The cover shuts the feedback end of a servo motor against coolant (IP65). Distances run rearward from its seat on the shield; angles anticlockwise from the right, seen from the rear.
- Shield: 122 mm recess, 3 deep; inner wall 115; M4 threads at radius 53, 90°, 210°, 330°. A 1.5 mm gasket between is to be clamped to 1.2. Under each M4 screw's head lies a copper sealing ring, 4 x 8 x 1.
- Circuit board: 76 across, rear face at 18.6, with plugs 8 high and loose 1 mm leads behind it.
- A 12 mm shaft end turns at 3,000 rpm and reaches 62; 22 must stand out. Leads must not touch it.
- Shaft cap: 22 mm spigot, 6 long, with O-ring; M3 screws on a 35 circle at 90°, 210°, 330°.
- Signal receptacle, 45 below the axis: 26 square, M2.5 screws on a 19.8 square, 19.8 barrel, O-ring 19.5 x 1.5.
- Lead clip inside: M3 screw, 30 right of the axis.
- 1,500 a year.

With 22 mm of shaft to stand out, the end face falls at 40. The cover is a cup in A356, gravity die cast, then turned at rim and end, drilled and painted. The walls are drafted so that it leaves the die.

The end wall is 4 mm, too thin for blind threads, so a pad inside thickens it to 9 mm under cap, receptacle and clip. The cap's M3 holes, 7.5 mm deep with their points, then stay closed to the inside.

Three lugs run the full depth and take long M4 screws. They stand 1.2 mm proud of the rim, so they meet the shield's metal first and set the gasket's squeeze, however hard the screws are pulled. Their holes come out inside the gasket, so the copper rings under the heads must keep the coolant out there; no screw goes in without one.

A tube grows from the pad round the turning shaft, with a 14 mm bore for the 12 mm shaft. It ends 0.7 mm short of the board, so no lead can get through. The cap's spigot enters a 22 mm seat at its outer end.

The model, in CadQuery:

```python
"""Rear cover."""

import math
import cadquery as cq

DRAFT = 1.5
CAST_FILLET = 2
LEAD_IN = 0.5
PITCH = {2.5: 0.45, 3: 0.5, 4: 0.7, 6: 1, 8: 1.25}
TAP_DRILL = {2.5: 2.05, 3: 2.5, 4: 3.3, 6: 5, 8: 6.8}
CLEARANCE = {2.5: 2.9, 3: 3.4, 4: 4.5, 6: 6.6}
DRILL_POINT = 140
GASKET_GAP = 1.2
HOUSING_END_AT = 232
SHIELD_L = 44
DRUM_BORE = 115
REAR_HUB_L = 31
LUG_D = 10
LUG_R = 53
LUG_ANGLE = 90
RECESS = 3
COVER_D, COVER_END_AT, COVER_DRAFT, COVER_EDGE = 122, 313, 1, 2
COVER_AT = HOUSING_END_AT + SHIELD_L - RECESS
COVER_L = COVER_END_AT - COVER_AT
COVER_WALL = 4
COVER_PAD_T = 9
COVER_PAD_D = 46
COVER_PLAY = 0.2
CAP_SPIGOT_D = 22
CAP_CIRCLE = 35
GUARD_D, GUARD_BORE, GUARD_GAP, CAP_SEAT_DEPTH = 20, 14, 0.7, 6.5  # a tube round the second shaft end, down to the board
CLIP_R = 37
CLIP_REACH = 7
CLIP_THREAD_DEPTH = 5.5
SMALL_THREAD_DEPTH = 6
CARRIER_AT = HOUSING_END_AT + REAR_HUB_L
CARRIER_L = 17
SPACER_L = 10
BOARD_T = 1.6
BOARD_AT = CARRIER_AT + CARRIER_L + SPACER_L
SIGNAL = dict(flange=26, t=2.5, holes=19.8, screw=2.5, barrel=23, length=18, bore=19, boss=19.8, boss_l=5)  # thread M23 x 1
SIGNAL_R = 45
SIGNAL_HOLE = 20
SIGNAL_GROOVE_D = 23.6
SIGNAL_GROOVE_DEPTH = 1.15


def polar(r, angle):
    return (r * math.cos(math.radians(angle)), r * math.sin(math.radians(angle)))


def circle_of(count, r, start=0):
    return [polar(r, start + 360 * k / count) for k in range(count)]


def square_of(pitch, x=0, y=0):
    return [(x + i * pitch / 2, y + j * pitch / 2) for i, j in ((1, 1), (-1, 1), (-1, -1), (1, -1))]


def lean(height, angle=DRAFT):
    return height * math.tan(math.radians(angle))


LUGS = circle_of(3, LUG_R, LUG_ANGLE)
CAP_HOLES = circle_of(3, CAP_CIRCLE / 2, LUG_ANGLE)
SIGNAL_HOLES = square_of(SIGNAL["holes"], 0, -SIGNAL_R)


def round_piece(points):
    """A round piece about the z axis, from the (radius, z) points of its half section."""
    return cq.Workplane("XZ").polyline(points).close().revolve(360, (0, 0), (0, 1))


def drill_depth(thread, depth):
    """How deep the core hole of a blind thread is, to its shoulder."""
    return depth + 2 * PITCH[thread]


def point_length(d):
    return d / 2 / math.tan(math.radians(DRILL_POINT / 2))


def tapped_hole(thread, depth):
    """The tool for a blind thread with its core hole, down from the origin."""
    core = TAP_DRILL[thread]
    shoulder = drill_depth(thread, depth)
    return round_piece([
        (0, 0),
        (thread / 2, 0),
        (thread / 2, -depth),
        (core / 2, -depth),
        (core / 2, -shoulder),
        (0, -shoulder - point_length(core)),
    ])


def tongue(flat, tip, z, height, angle):
    """A drafted tongue along x, flat at one end and round about the tip, that widens upward."""

    def profile(plane, r):
        return (
            plane.moveTo(flat, r)
            .lineTo(tip, r)
            .threePointArc((tip + math.copysign(r, tip - flat), 0), (tip, -r))
            .lineTo(flat, -r)
            .close()
        )

    start = profile(cq.Workplane("XY", origin=(0, 0, z)), LUG_D / 2)
    return profile(start.workplane(offset=height), LUG_D / 2 + lean(height, angle)).loft(ruled=True)


COVER_BORE_R = DRUM_BORE / 2 - 0.5
COVER_LUG_END = COVER_BORE_R - 0.6
COVER_FLOOR = COVER_L - COVER_WALL
COVER_PILOT = [(COVER_BORE_R, GASKET_GAP), ((COVER_D - COVER_PLAY) / 2, GASKET_GAP), ((COVER_D - COVER_PLAY) / 2, RECESS + 1)]
COVER_END_R = (COVER_D - COVER_PLAY) / 2 - lean(COVER_L - RECESS - 1, COVER_DRAFT)
COVER_ROOM = (COVER_BORE_R - lean(COVER_FLOOR - GASKET_GAP), COVER_FLOOR)
COVER_PAD_AT = COVER_L - COVER_PAD_T
GUARD_END = BOARD_AT + BOARD_T + GUARD_GAP - COVER_AT
GUARD_ROOT_R = GUARD_D / 2 + lean(COVER_PAD_AT - GUARD_END, 2 * DRAFT)
CLIP_HOLE = (CLIP_R - CLIP_REACH, 0)

# the pad runs 1 mm into the end wall
PAD_H = COVER_PAD_T - COVER_WALL + 1
PAD_TOP = COVER_PAD_AT + PAD_H
PAD_LEAN = lean(PAD_H, 2 * DRAFT)

cover = round_piece([*COVER_PILOT, (COVER_END_R, COVER_L), (0, COVER_L), (0, COVER_FLOOR), COVER_ROOM])
cover = cover.edges(cq.selectors.RadiusNthSelector(0)).fillet(CAST_FILLET)
cover = cover.faces(">Z").edges().fillet(COVER_EDGE)

# the three lugs for the cover's screws, which grow out of the wall
lug = tongue(DRUM_BORE / 2 + 1, LUG_R, 0, COVER_FLOOR + 1, COVER_DRAFT)
for k in range(3):
    cover = cover.union(lug.rotate((0, 0, 0), (0, 0, 1), LUG_ANGLE + 120 * k))

# the pad that takes the threads of cap, receptacle and clip, and the shaft's guard
pad = round_piece([
    (0, GUARD_END),
    (GUARD_D / 2, GUARD_END),
    (GUARD_ROOT_R, COVER_PAD_AT),
    (COVER_PAD_D / 2, COVER_PAD_AT),
    (COVER_PAD_D / 2 + PAD_LEAN, PAD_TOP),
    (0, PAD_TOP),
])
pad = pad.edges(cq.selectors.RadiusNthSelector(1)).fillet(2 * CAST_FILLET)

signal_half = SIGNAL["flange"] / 2 + 1
signal_start = SIGNAL_R - (SIGNAL_R + 10) / 2
signal_pad = (
    cq.Workplane("XZ")
    .workplane(offset=signal_start)
    .polyline([
        (-signal_half, COVER_PAD_AT),
        (signal_half, COVER_PAD_AT),
        (signal_half + PAD_LEAN, PAD_TOP),
        (-signal_half - PAD_LEAN, PAD_TOP),
    ])
    .close()
    .extrude(COVER_BORE_R + 0.5 - signal_start)
)
clip_pad = tongue(0, CLIP_R, COVER_PAD_AT, PAD_H, 2 * DRAFT)
cover = cover.union(pad.union(signal_pad).union(clip_pad))

# the lugs stand proud of the rim, and set the gasket's squeeze
cover = cover.cut(cq.Workplane("XY").circle(COVER_D / 2).circle(COVER_LUG_END).extrude(GASKET_GAP))

cover = (
    cover.faces(">Z")
    .workplane(origin=(0, 0, COVER_L))
    .pushPoints(LUGS)
    .hole(CLEARANCE[4])
    .pushPoints([(0, 0)])
    .cboreHole(GUARD_BORE, CAP_SPIGOT_D, CAP_SEAT_DEPTH)
    .pushPoints([(0, -SIGNAL_R)])
    .cboreHole(SIGNAL_HOLE, SIGNAL_GROOVE_D, SIGNAL_GROOVE_DEPTH)
)
cover = cover.cut(round_piece([
    (0, COVER_L - LEAD_IN),
    (CAP_SPIGOT_D / 2, COVER_L - LEAD_IN),
    (CAP_SPIGOT_D / 2 + LEAD_IN, COVER_L),
    (0, COVER_L),
]))

clip_thread = tapped_hole(3, CLIP_THREAD_DEPTH).rotate((0, 0, 0), (1, 0, 0), 180)
cover = cover.cut(clip_thread.translate((*CLIP_HOLE, COVER_PAD_AT)))
for x, y in CAP_HOLES:
    cover = cover.cut(tapped_hole(3, SMALL_THREAD_DEPTH).translate((x, y, COVER_L)))
for x, y in SIGNAL_HOLES:
    cover = cover.cut(tapped_hole(SIGNAL["screw"], SMALL_THREAD_DEPTH).translate((x, y, COVER_L)))

result = cover
```
